Clear leaf of a food cabinet's side door. y is rearward from the robot's front, z up from the floor.

- An aluminium stile clamps the front edge. Its shoulder is at y 39, and its M3 screws pass at y 45, z 514.6, 734.6, 954.6 and 1,174.6.
- The other leaf's edge is at y 296; leave about 2.
- Height: within z 439.5 and 1,208.
- The robot's tower stands in the way up to z 484, as far back as y 147. The leaf swings past it.
- Lock plate: pins 4 across at y 222 and 281, an M5 screw at y 258, all at z 1,183.
- Bolt keeper: M3 screws at y 286, z 453 and 473, adjustable by ±1.5 in height.
- A passer-by may bump the open edge with 100 N.
- It fits both sides of the robot. 300 a year.

I take 6 mm acrylic: at 1.4 kg it is half the weight of glass, and it breaks less easily. A 100 N bump gives some 24 N m at the stile. Spread along the whole clamp that is about 6 MPa, but a bump at a corner loads only some 240 mm of it, which makes about 17 MPa. Acrylic breaks at about 70.

The laser cuts an outline of 254.7 × 765.5, with a step at the lower front corner that clears the tower by 2.5 behind and 3 above. The step's inner corner is rounded by 2, since a sharp one would start a crack.

Acrylic grows more than aluminium. Over 330 mm, from the middle to the last stile screw, 20 °C makes a difference of 0.3, so the M3 screws pass 4 mm holes with 0.5 of room each way. These and the 4.2 pin holes are drilled, which leaves no heat stress at their edges. The keeper has two upright slots, 3 longer than wide, for its adjustment. The sheet is flat and plain, so it turns over for the other side.

CAD program (FreeCAD, mm):

```python
"""Front pane. Drawn flat: x as the robot's y, y as its z; the thickness runs along z."""

import FreeCAD as App
import Part
from FreeCAD import Vector

HEAVY = 3.04
CLEARANCE = {2.9: 3.2, 3: 3.4, 4: 4.5, 5: 5.5, 6: 6.6, 8: 9, 10: 10.5}
TOWER_DEPTH = 147
CAP_TOP = 484
DEPTH = 590
MIDDLE = DEPTH / 2
PIVOT_Y = 39.3
PANE_T = 6
PANE_Z = (440.5, 1206)
DOOR_GAP = 2
STILE_SCREW_Y = 5.7
DOOR_TOP = 1206.2
PIVOT_FLANGE = 1
PANE_HOLE = 4
WASHER_T = 1
STILE_FOOT, STILE_TOP = CAP_TOP + PIVOT_FLANGE + WASHER_T, DOOR_TOP - HEAVY
STILE_PITCH = 220
ARMATURE_Z = 1183
ARMATURE_SCREW = 37
ARMATURE_PINS = (14, 73)
PIN_HOLE = 4.2
BOLT_Z = 463
BOLT_EAR = 10
KEEPER_Y = -9
KEEPER_SETTING, KEEPER_SLOT = 3, 4.3


def span(us, vs, radius):
    """A plate between two pairs of coordinates, with rounded corners."""
    plate = Part.makeBox(us[1] - us[0], vs[1] - vs[0], PANE_T, Vector(us[0], vs[0], 0))
    corners = [e for e in plate.Edges if e.BoundBox.ZLength > PANE_T / 2]
    return plate.makeFillet(radius, corners)


def slot(x, y, setting, width):
    """An upright slot through the pane; setting is the distance between its end centres."""
    r, h = width / 2, setting / 2
    a, b = Vector(x + r, y - h, 0), Vector(x + r, y + h, 0)
    c, d = Vector(x - r, y + h, 0), Vector(x - r, y - h, 0)
    outline = Part.Wire([
        Part.LineSegment(a, b).toShape(),
        Part.Arc(b, Vector(x, y + h + r, 0), c).toShape(),
        Part.LineSegment(c, d).toShape(),
        Part.Arc(d, Vector(x, y - h - r, 0), a).toShape(),
    ])
    return Part.Face(outline).extrude(Vector(0, 0, PANE_T))


def both(half):
    return -half, half


def from_seam(distance):
    return MIDDLE - distance


hinge, bolt = from_seam(MIDDLE - PIVOT_Y), MIDDLE + KEEPER_Y
stile_middle = (STILE_FOOT + STILE_TOP) / 2
stile_screws = [(k - 1.5) * STILE_PITCH for k in range(4)]

leaf = span((hinge, from_seam(DOOR_GAP / 2)), PANE_Z, 1)

# steps over the tower
cuts = [span((0, TOWER_DEPTH + 2.5), (0, STILE_FOOT + 1), 2)]

# the keeper is set to the bolt's height
cuts += [slot(bolt, BOLT_Z + z, KEEPER_SETTING, KEEPER_SLOT) for z in both(BOLT_EAR)]

for d, points in ((PANE_HOLE, [(hinge + STILE_SCREW_Y, stile_middle + z) for z in stile_screws]),
                  (PIN_HOLE, [(from_seam(y), ARMATURE_Z) for y in ARMATURE_PINS]),
                  (CLEARANCE[5], [(from_seam(ARMATURE_SCREW), ARMATURE_Z)])):
    cuts += [Part.makeCylinder(d / 2, PANE_T, Vector(x, y, 0)) for x, y in points]

result = leaf.cut(cuts)
Part.show(result)
```
